On each arm of a drone, three motor leads, each 2.3 mm thick and sleeved in silicone, run side by side under a nylon cover. Something has to hold cover and leads to the arm's flat carbon top without holes in the arm, because holes would weaken it.

Lengths run from the cover's inner end. The cover is 100 mm long. Its underside is 12.4 mm wide at the inner end and 10.4 mm at the outer one, with an open channel 7.2 mm wide along the middle for the leads. Three pairs of ribs in the channel squeeze the leads by 0.5 mm. The arm is slightly wider than the cover everywhere.

Nylon grows by about 80 millionths per kelvin and the carbon hardly at all, over a range from -20 to 50 °C. Dry from the mould, nylon also grows by about 0.6% as it takes up damp from ordinary air. The joint sees vibration and propeller wash. Users must be able to peel it off and renew it after a crash. We need 4,000 a year, plus spares.

Over 70 K each end of the cover moves 50 mm × 70 × 0.00008 = 0.28 mm against the arm. If the cover is laid dry, damp adds 50 mm × 0.006 = 0.3 mm. A hard glue line would crack or peel there, and it couldn't be renewed at the field. Acrylic foam tape 0.5 mm thick shears instead, by 0.58 mm with both together. That is a little over its thickness, which foam can follow.

Two narrow strips under the cover's feet would use less tape, but they would be only 1.6 mm wide at the outer end and awkward to lay. One piece over the full width is easier to place. Its middle won't hold the three leads, because acrylic adhesive hardly sticks to silicone. They are pressed into the cover's channel first, where the ribs grip them, and go down with the cover.

The outline is the cover's own: 100 mm long, tapering from 12.4 to 10.4 mm, with 0.4 mm corners. It is kiss-cut on a steel-rule die from a roll of outdoor-grade tape and stays on its liner, so spares can be handed out as they are.

CAD program (FreeCAD, mm):

```python
"""Cover tape."""

import FreeCAD as App
import Part
from FreeCAD import Vector

PAD = [(-17, 5.2, 8), (-9, 11, 4), (8, 11, 5), (18, 4.5, 2)]
SHANK_HALF = 6.4
COVER_L = 100
TAPE_T = 0.5  # acrylic foam tape over nearly the arm's width holds the cover, and takes up the 0.6 mm that each end of the nylon moves with heat and damp
COVER_FOOT = [(0, SHANK_HALF - 0.2, 0.4), (COVER_L, PAD[0][1], 0.4)]


def both_sides(half):
    """An outline that is symmetric about x, from the corners of its half with positive y."""
    return half + [(x, -y, r) for x, y, r in reversed(half)]


points = [Vector(x, y, 0) for x, y, _ in both_sides(COVER_FOOT)]
tape = Part.Face(Part.makePolygon(points + points[:1])).extrude(Vector(0, 0, TAPE_T))
corners = [e for e in tape.Edges if e.BoundBox.ZLength > TAPE_T / 2]
tape = tape.makeFillet(COVER_FOOT[0][2], corners)

result = tape
Part.show(result)
```
